A fallen robot pushes itself up on its forearms. This is the left one, six a year, without a hand.

Datum: elbow axis = x, outward; y up, with the arm hanging straight.
- Driven side, x = −20.5: servo horn with eight M2 threads on a 16 mm circle.
- Free side, x = 20.5: bearing hub with four M2 threads on a 16 mm circle; a 7.3 mm pin head must pass.
- The servo's body between them sweeps a radius of 18.9 mm about the axis. The elbow bends forward from 0 to 135°.
- The upper arm's rear plate ends at y = 8.
- Reach: 118 mm to the end of a glued rubber tip, which adds 4 mm.
- Load: 2.8 N m at the elbow, 24 N at the tip.

Only the inner side is driven, yet the load comes in at the tip, so both sides are joined by a web behind the elbow. One sheet of 5052-H32 gives web, inner cheek and outer flange with two bends. I choose 3 mm: 2 mm would bear less than half as much in twist. It is bent to a 4 mm inside radius.

The web's inner face is 19.6 mm behind the axis, 0.7 mm clear of the servo's sweep, and its top stops at y = 2, below the upper arm's plate. The inner cheek is short. The outer flange runs on with a strip of the web as an angle, stiff both ways, to y = −112; the strip alone goes on to y = −114, where the rubber adds the last 4 mm.

Three 12 mm holes in the web and three 9 mm holes in the flange lighten it. They come within 0.5 mm and 1 mm of the outer bend, where holes cut in the flat would pull out of shape, so I have them milled after bending. That takes two more set-ups, one for the web and one for the flange, which is little at six a year. A 14 mm slot opens the web at the elbow. Between this slot and the slanting edge 12 mm remains, and the elbow's torque crosses there at about 45°, so 2.8 N m gives 2 N m of bending and 2 N m of twist. If this strip bore all 2.8 N m alone, it would see about 155 MPa, under the yield of about 190. The horn and the bearing hold both sides in line and relieve it, but by how much only a proof test can show. I don't count on it, and so keep the slot to 14 mm: one of 22 mm would leave a strip of 8 mm, which alone would see about 240 MPa.

CAD program (CadQuery, mm):

```python
"""Left forearm. The web lies behind the elbow (z = 0 is its back, y up, x outward); the outer flange runs to the tip."""

import math
import cadquery as cq

FOREARM_T = 3
BEND_R = 4  # inside radius: thick 5052-H32 takes a wider bend
CLEAR = 2.2
FORK, CIRCLE, BOSS = 20.5, 16, 8.4
IDLER_PHASE, IDLER_HOLE = 45, 8.6
HORN_PHASE = 22.5
FOREARM = 118
SHOULDER_FORK_W = 23
WEB_Y, BLADE_X, BLADE_D, CHEEK_L = 19.6, 0.5, 19, 18.5
BLADE_HOLE, BLADE_HOLES, WEB_HOLE_X, FLANGE_HOLE_Z = 12, [-49 - 23 * k for k in range(3)], 10, 12.5
TIP_PROUD = 4
BLADE_L = FOREARM - TIP_PROUD


def touch(point, r, side=1):
    """Where a line from the point meets a circle about the origin, anticlockwise (1) or clockwise (-1) of it."""
    turn = math.atan2(point[1], point[0]) + side * math.acos(r / math.hypot(*point))
    return r * math.cos(turn), r * math.sin(turn)


def fold(x, length, way):
    """The quarter bend along the web's edge at x, from y = 2 down; way: 1 if the sheet leaves toward +x, -1 toward -x."""
    return (
        cq.Workplane("YZ", origin=(x, 0, 0))
        .moveTo(2 - length / 2, t / 2)
        .rect(length, t)
        .revolve(90, (0, edge), (-way, edge))
    )


t, r = FOREARM_T, SHOULDER_FORK_W / 2
half, axis, edge = FORK - BEND_R, WEB_Y + t, BEND_R + t

web = (
    cq.Workplane("XY")
    .polyline([
        (half, 2), (half, 2 - BLADE_L), (half - 2, -BLADE_L), (BLADE_X + 4, -BLADE_L), (BLADE_X, 4 - BLADE_L), (BLADE_X, -36),
        (-half, -CHEEK_L), (-half, 2),
    ])
    .close()
    .extrude(t)
    .edges("|Z")
    .edges(cq.selectors.BoxSelector((BLADE_X - 1, -BLADE_L - 1, -1), (BLADE_X + 5, 5 - BLADE_L, t + 1)))
    .fillet(3)
    .edges(cq.selectors.NearestToPointSelector((BLADE_X, -36, t / 2)))
    .fillet(6)
    # a slot that leaves 12 to the slanting edge, where the elbow's torque crosses
    .moveTo(7, 3)
    .lineTo(7, -8)
    .threePointArc((0, -15), (-7, -8))
    .lineTo(-7, 3)
    .close()
    .cutBlind(t)
    # milled after bending, like the flange's: the bend is close
    .pushPoints([(WEB_HOLE_X, y) for y in BLADE_HOLES])
    .circle(BLADE_HOLE / 2)
    .cutBlind(t)
)

# the outer flange, drawn about the elbow's axis with x toward the tip
top, foot = BLADE_D - axis, edge - axis
flange = (
    cq.Workplane(cq.Plane(origin=(half + edge, 0, axis), xDir=(0, -1, 0), normal=(-1, 0, 0)))
    .moveTo(-2, foot)
    .lineTo(BLADE_L - 2, foot)
    .lineTo(BLADE_L - 2, top)
    .lineTo(32, top)
    .lineTo(*touch((32, top), r))
    .threePointArc((-r, 0), touch((-2, foot + 2), r, -1))
    .lineTo(-2, foot + 2)
    .close()
    .extrude(t)
    .edges(cq.selectors.NearestToPointSelector((half + edge - t / 2, 2 - BLADE_L, BLADE_D)))
    .fillet(4)
    .edges(cq.selectors.NearestToPointSelector((half + edge - t / 2, -32, BLADE_D)))
    .fillet(20)
    .pushPoints([(-y, FLANGE_HOLE_Z - axis) for y in BLADE_HOLES])
    .circle(9 / 2)
    .cutBlind(t)
    .polarArray(CIRCLE / 2, IDLER_PHASE, 360, 4)
    .circle(CLEAR / 2)
    .cutBlind(t)
    .pushPoints([(0, 0)])
    .circle(IDLER_HOLE / 2)
    .cutBlind(t)
)

# the inner cheek, which carries the horn
cheek = (
    cq.Workplane("YZ", origin=(-half - edge, 0, axis))
    .moveTo(-CHEEK_L, foot)
    .lineTo(2, foot)
    .lineTo(2, foot + 2)
    .lineTo(*touch((2, foot + 2), r))
    .threePointArc((0, r), touch((-CHEEK_L, foot + 2), r, -1))
    .lineTo(-CHEEK_L, foot + 2)
    .close()
    .extrude(t)
    .polarArray(CIRCLE / 2, HORN_PHASE, 360, 8)
    .circle(CLEAR / 2)
    .cutBlind(t)
    .pushPoints([(0, 0)])
    .circle((BOSS + 0.2) / 2)
    .cutBlind(t)
)

result = (
    web
    .union(fold(half, BLADE_L, 1))
    .union(flange)
    .union(fold(-half, CHEEK_L + 2, -1))
    .union(cheek)
)
```
